The height of a magnet post sets the bearing preload in a small vacuum pump. The post is screwed up or down from the open inlet, then has to be locked without turning. Please design the piece that locks it; we need 3,000 a year.

The post is stainless steel with an M14 x 0.5 thread. It comes up through an aluminium bridge, whose flat top is the datum, and ends 5 mm above it, or up to 0.7 mm more or less after setting. Its last 2 mm have two flats, 12 mm apart, by which a spanner holds it. These must stay within reach.

The magnets pull the post down with 30 N. Gas passes the bridge through windows that begin at 28 mm diameter, so keep inside that. The place is in high vacuum, without lubricant, and is baked at 100 °C.

A nut run down on the bridge pulls the post's thread tight against the bridge's thread, which takes out the play and locks the setting.

It is 3 mm high, six turns of the 0.5 mm pitch. With the post at its lowest, 1.3 mm of its flats still stands above the nut, so one spanner holds the post while another tightens.

The hexagon is 18 mm across flats. That leaves 2 mm of metal outside the thread, and its corners, at 20.8 mm, stay clear of the gas windows.

The material is aluminium 6061-T6. A stainless nut on a clean, dry stainless thread could seize, and then the preload could not be set again. The load of 30 N asks little of either metal.

Slices are sawn from hexagon bar, then bored, faced and threaded on the lathe, so the flats need no milling.

CAD program (CadQuery, mm):

```python
"""Lock nut."""

import math
import cadquery as cq

M14F_D = 14

LOCK_NUT_FLATS = 18
LOCK_NUT_H = 3

nut = (
    cq.Workplane("XY")
    .polygon(6, LOCK_NUT_FLATS / math.cos(math.pi / 6))
    .circle(M14F_D / 2)
    .extrude(LOCK_NUT_H)
)

result = nut
```
